Design the middle limb of a three-limb transformer core, 630 kVA, oil-filled. It carries the flux through one set of coils, from the lower yoke to the upper. The datum is the limb's centre.

- The coils are wound on a round tube with a 216 mm bore, which slides over the limb from above.
- Coils and end rings together stand 480 mm high between the yokes.
- The yokes' centre lines lie 342 mm above and below the datum. Each yoke has a 90° notch for the limb, with its tip on that line, and is stacked to match the limb's sheets.
- The coils give 11.55 V a turn at 50 Hz. Flux density may reach 1.7 T.
- Surroundings: oil at up to about 100 °C.
- Quantity: 300 a year.

At 1.7 T the limb needs 11.55 / (4.44 × 50 × 1.7) = 0.0306 m², or 306 cm² of steel, inside a round tube. A square stack in a 215 mm circle would hold only about 224 cm² and run at 2.3 T.

So I stack sheets of five widths: 204, 180, 150, 114 and 70 mm. They fill the thickness up to 64, 116, 154, 180 and 202 mm. Together they cover 90% of the circle: 326 cm², about 317 cm² of it steel, at 1.64 T. The corners stay within 215 mm, so the tube slides on.

Grain-oriented steel carries flux best along its rolling direction, so all sheets run lengthwise. They are thin, which limits eddy currents.

Both ends are sheared to a 90° point that fills the yoke's notch. There the flux divides left and right across 45° joints and stays along the grain. Every sheet measures 684 mm from tip to tip.

The model, in CadQuery:

```python
"""Middle limb."""

import cadquery as cq

SIDES = (-1, 1)
CORE_STEPS = ((204, 64), (180, 116), (150, 154), (114, 180), (70, 202))  # width of the sheets, stack up to that step
COIL_H = 440
END_RING_T = 20
YOKE_PITCH = COIL_H + 2 * END_RING_T + CORE_STEPS[0][0]


def sheet(w):
    return [(s * u, s * (YOKE_PITCH / 2 - abs(u))) for s in SIDES for u in (w, 0, -w)]


stack = cq.Workplane("YZ")
for width, depth in CORE_STEPS:
    stack = stack.polyline(sheet(width / 2)).close().extrude(depth / 2, both=True)

result = stack
```
